This is the lower body of a conveyor's drive head, 3,000 a year. Measure from the head's middle: x along the belt, y across, heights down from the belt top.

Two upright side plates stand in it, between y 14.2 and 34 each side. Their shoulders rest at 24 mm. Their tongues are 78.4 mm wide down to 81 mm, then narrow at 45° to 96.2 mm. M6 screws come down at x ±52, y ±27; two diagonal ones have 8 mm sleeves that enter by 2.5 mm.

Between the plates turns a pulley, 52.1 mm over the belt, centred at 69 mm. The 25 mm belt leaves upward at both sides.

The end faces are 144 mm apart. At one, a rail is held from inside by two M6 screws at y 0, 30 and 58 mm down, with the same sleeves. Either end may also take M5 screws at y ±16, 46 mm down, and M5 studs at y ±16, 70 mm down.

A soft plug closes each open end from below and keeps fingers from the belt. It grips the inner walls, and its tab stops in a notch in the end wall at y 0, 86 mm down.

Belt tension presses the head against the rail with about 590 N.

Three thousand a year, with windows, posts and ribs in one body, pays for a die casting in A380. Only the top, the ends and the holes are machined.

The body is two hollow ends, open below, joined by a trough under the pulley. Open ends let the core pull straight down and give a key access to the rail screws. The trough's floor lies at 96.5 mm and is 3.5 mm thick; the belt passes 1.5 mm above it.

The windows are at least 0.4 mm wider than the tongues on each side, because the sleeves locate the plates. The plates rest on a 4 mm deck, where posts of 13 mm give the M6 threads 16 mm of depth.

The end walls are 4.8 mm thick near the top, too little for M5. Ribs 8.4 mm wide thicken them to at least 8 mm at those threads. Both ends have the full M5 pattern, so one housing suits every position. The ends are faced to 144 mm, which removes the draft where neighbours butt.

The part in FreeCAD (millimetres):

```python
"""Drive housing. Either end takes a mounting block or the studs of a section joint; the +X end takes the rail, on two sleeves."""

import math
import FreeCAD as App
import Part
from FreeCAD import Vector

BELT_Z = 100                    # belt top over the undersides of the heads
SLEEVE_SEAT = 8
SLEEVE_SHORT = 2.5                                   # of a sleeve's 8 mm lie in this housing, the rest in the rail or side plate
SHORT_SEAT = SLEEVE_SHORT + 0.2
LEAD_IN = 0.3
HEAD_L, HEAD_W = 144, 68
BEVEL_L, BEVEL_W = 13, 11.5
SPLIT_Z = -24
HEAD_BOTTOM = -BELT_Z
TONGUE_X = 39.2
TONGUE_KNEE = -81
TONGUE_FOOT = -96.2
BOLT_X = 52
BOLT_Y = 27
DECK = 4
STOCK = 0.4
CAST_EDGE = 0.6                 # bevel along the tops of housing and side plate
WINDOW_PLAY, WINDOW_DRAFT, WINDOW_BEVEL = 0.4, 1.2, 2.5
OUTER_DRAFT = 0.6
INNER_DRAFT = 1.1
FOOT_WALL = 3
END_WALL_X = 67.2               # inside of the end wall, under the deck
BELT_WAY = 15                   # half width of the opening in the deck
POST_D, POST_BOTTOM = 13, -40
CORE_Z = (-30, -58)             # the rail's two screw cores
END_HOLE_Y, END_HOLE_Z = 16, (-46, -70)              # M5: screws above, locking studs below
RIB_X, RIB_W, RIB_BOTTOM, RIB_DRAFT, RIB_TOP = 64, 8.4, -75, 1.2, -29    # ribs that carry those threads, cut back under the belt
FOOT_NOTCH = ((31, 3), (10.5, 14))                   # width, height
DIMPLE_Y, DIMPLE_Z, DIMPLE_D, DIMPLE_DEPTH = 7.5, -90, 6, 2
SIDES = (1, -1)
END_HOLES = [(a * END_HOLE_Y, z) for z in END_HOLE_Z for a in SIDES]


def tan(degrees):
    return math.tan(math.radians(degrees))


def both_sides(half):
    """A symmetric outline from its right half."""
    return [*half, *((-u, v) for u, v in reversed(half) if u)]


def polygon_face(points):
    """A flat face through the points."""
    return Part.Face(Part.makePolygon([*points, points[0]]))


def drafted(points, z, height, draft):
    """A solid that stands on a clockwise outline at z and narrows upwards."""
    low = [Vector(x, y, z) for x, y in points]
    high = []
    for i, point in enumerate(low):
        u = (point - low[i - 1]).normalize()
        v = (low[(i + 1) % len(low)] - point).normalize()
        inwards = (u + v).cross(Vector(0, 0, 1)) * (height * tan(draft) / (1 + u.dot(v)))
        high.append(point + inwards + Vector(0, 0, height))
    walls = [[low[i], low[i - 1], high[i - 1], high[i]] for i in range(len(low))]
    faces = [polygon_face(p) for p in [low, high[::-1], *walls]]
    return Part.makeSolid(Part.makeShell(faces))


def across(points):
    """An outline in X and Z, extruded right across the housing."""
    return polygon_face([Vector(x, -HEAD_W, z) for x, z in points]).extrude(Vector(0, 2 * HEAD_W, 0))


def rounded_rectangle(width, height, radius):
    """A wire in XY, centred on the origin."""
    x, y = width / 2 - radius, height / 2 - radius
    centres = [Vector(x, y, 0), Vector(-x, y, 0), Vector(-x, -y, 0), Vector(x, -y, 0)]
    arcs = [Part.makeCircle(radius, c, Vector(0, 0, 1), 90 * i, 90 * i + 90) for i, c in enumerate(centres)]
    edges = []
    for i, arc in enumerate(arcs):
        edges += [Part.makeLine(arcs[i - 1].Vertexes[-1].Point, arc.Vertexes[0].Point), arc]
    return Part.Wire(edges)


def slot(centres, width):
    """A wire in XY, centred on the origin, with round ends."""
    x, r = centres / 2, width / 2
    return Part.Wire([
        Part.makeLine(Vector(-x, -r, 0), Vector(x, -r, 0)),
        Part.Arc(Vector(x, -r, 0), Vector(x + r, 0, 0), Vector(x, r, 0)).toShape(),
        Part.makeLine(Vector(x, r, 0), Vector(-x, r, 0)),
        Part.Arc(Vector(-x, r, 0), Vector(-x - r, 0, 0), Vector(-x, -r, 0)).toShape(),
    ])


def end_cutter(wire, side, z, depth):
    """The wire's outline, extruded by the depth to both sides of an end face."""
    cutter = Part.Face(wire).extrude(Vector(0, 0, 2 * depth))
    cutter.Placement = App.Placement(Vector(side * HEAD_L / 2 - depth, 0, z), App.Rotation(Vector(1, 1, 1), 120))
    return cutter


def reamed_seat(d, depth):
    """A reamed hole below Z = 0 with a lead-in; it ends flat."""
    profile = [(0, 0), (d / 2 + LEAD_IN, 0), (d / 2, -LEAD_IN), (d / 2, -depth), (0, -depth)]
    return polygon_face([Vector(x, 0, z) for x, z in profile]).revolve(Vector(0, 0, 0), Vector(0, 0, 1), 360)


def head_plan(half_l, half_w):
    """The head from above: a rectangle with bevelled corners."""
    corner = [(half_l - BEVEL_L, half_w), (half_l, half_w - BEVEL_W)]
    return both_sides([*corner, *((x, -y) for x, y in reversed(corner))])


def window_outline():
    """The seat for the side plates' tongues, right across the housing."""
    knee = TONGUE_X + WINDOW_PLAY
    top = knee + (SPLIT_Z - WINDOW_BEVEL - TONGUE_KNEE) * tan(WINDOW_DRAFT)
    foot = TONGUE_FOOT - 0.3
    return both_sides([(top + WINDOW_BEVEL + 2, SPLIT_Z + 2), (top, SPLIT_Z - WINDOW_BEVEL), (knee, TONGUE_KNEE), (knee + foot - TONGUE_KNEE, foot)])


def end_wall_x(z):
    """Inside of the housing's end wall, where the screw heads bear."""
    return END_WALL_X + (SPLIT_Z - DECK - z) * tan(OUTER_DRAFT)


def housing_foot():
    """Half length and half width of the casting at its lower edge."""
    lean = (SPLIT_Z - HEAD_BOTTOM) * tan(OUTER_DRAFT)
    return HEAD_L / 2 + 0.3 + lean, HEAD_W / 2 + lean


def drive_housing_casting():
    """Two hollow ends, open below, joined by a trough under the pulley."""
    height, room_h = SPLIT_Z - HEAD_BOTTOM, SPLIT_Z - DECK - HEAD_BOTTOM
    half_l, half_w = housing_foot()
    knee = TONGUE_X + WINDOW_PLAY
    trough = both_sides([(knee, TONGUE_KNEE), (knee - 0.1, TONGUE_KNEE - 5), (knee - 0.1 + HEAD_BOTTOM - TONGUE_KNEE + 5, HEAD_BOTTOM)])
    bolts = [(a * BOLT_X, b * BOLT_Y) for a in SIDES for b in SIDES]

    room = drafted(head_plan(half_l - 1, half_w - FOOT_WALL), HEAD_BOTTOM, room_h, INNER_DRAFT)
    way = BELT_WAY + 0.25
    opening = drafted(both_sides([(HEAD_L / 2, way), (HEAD_L / 2, -way)]), SPLIT_Z - DECK, DECK + 1, 3)
    room = room.fuse(opening).removeSplitter()
    end_x = end_wall_x(HEAD_BOTTOM)
    room = room.common(drafted(both_sides([(end_x, HEAD_W), (end_x, -HEAD_W)]), HEAD_BOTTOM, height + 2, OUTER_DRAFT))
    room = room.cut(across(trough))
    for x, y in bolts:
        room = room.cut(Part.makeCone(POST_D / 2 - 0.6, POST_D / 2, SPLIT_Z - DECK - POST_BOTTOM, Vector(x, y, POST_BOTTOM)))

    rib_l, rib_h = HEAD_L - 2 * RIB_X, SPLIT_Z + 2 - RIB_BOTTOM
    grow = rib_h * tan(RIB_DRAFT)
    rib_foot = rounded_rectangle(rib_l, RIB_W, 2)
    rib_head = rounded_rectangle(rib_l + 2 * grow, RIB_W + 2 * grow, 2 + grow)
    rib_head.translate(Vector(0, 0, rib_h))
    rib = Part.makeLoft([rib_foot, rib_head], True, True)
    for a in SIDES:
        for b in SIDES:
            room = room.cut(rib.translated(Vector(a * HEAD_L / 2, b * END_HOLE_Y, RIB_BOTTOM)))

    casting = drafted(head_plan(half_l, half_w), HEAD_BOTTOM, height + STOCK, OUTER_DRAFT)
    casting = casting.makeChamfer(CAST_EDGE + STOCK, [e for e in casting.Edges if e.CenterOfMass.z > SPLIT_Z])
    casting = casting.cut(across(window_outline()))
    casting = casting.cut(room)
    for x, y in bolts:
        casting = casting.cut(Part.makeCone(1.6, 2.35, 14, Vector(x, y, SPLIT_Z + STOCK - 14)))    # cored lead of the M6 hole
    return casting.removeSplitter()


piece = drive_housing_casting()
piece = piece.common(Part.makeBox(HEAD_L, 2 * HEAD_W, BELT_Z, Vector(-HEAD_L / 2, -HEAD_W, SPLIT_Z - BELT_Z)))
for a in SIDES:
    for b in SIDES:
        piece = piece.cut(Part.makeCylinder(3, SPLIT_Z - POST_BOTTOM, Vector(a * BOLT_X, b * BOLT_Y, POST_BOTTOM)))    # M6

seat = reamed_seat(SLEEVE_SEAT, SHORT_SEAT)
for side in SIDES:
    piece = piece.cut(seat.translated(Vector(side * BOLT_X, side * BOLT_Y, SPLIT_Z)))

belt_way = Part.Face(rounded_rectangle(2 * END_WALL_X - 0.4, 2 * BELT_WAY - 0.4, 2.5)).extrude(Vector(0, 0, SPLIT_Z - RIB_TOP))
piece = piece.cut(belt_way.translated(Vector(0, 0, RIB_TOP)))

for z in CORE_Z:
    place = App.Placement(Vector(HEAD_L / 2, 0, z), App.Rotation(Vector(0, 0, 1), Vector(1, 0, 0)))
    piece = piece.cut(seat.transformed(place.toMatrix()))

for side in SIDES:
    inwards = Vector(-side, 0, 0)
    for y, z in END_HOLES:
        mouth = Vector(side * HEAD_L / 2, y, z)
        hole = Part.makeCylinder(2.5, HEAD_L / 2 - RIB_X + 1.5, mouth, inwards)    # M5
        piece = piece.cut(hole.fuse(Part.makeCone(2.5 + LEAD_IN, 2.5, LEAD_IN, mouth, inwards)))
    for z in CORE_Z:
        piece = piece.cut(Part.makeCylinder(3.3, 12, Vector(side * HEAD_L / 2 - 6, 0, z), Vector(1, 0, 0)))
    for width, height in FOOT_NOTCH:
        piece = piece.cut(end_cutter(rounded_rectangle(width, 2 * height, 2.5), side, HEAD_BOTTOM, 6))
    piece = piece.cut(end_cutter(slot(2 * DIMPLE_Y, DIMPLE_D), side, DIMPLE_Z, DIMPLE_DEPTH))

result = piece.removeSplitter()
Part.show(result)
```
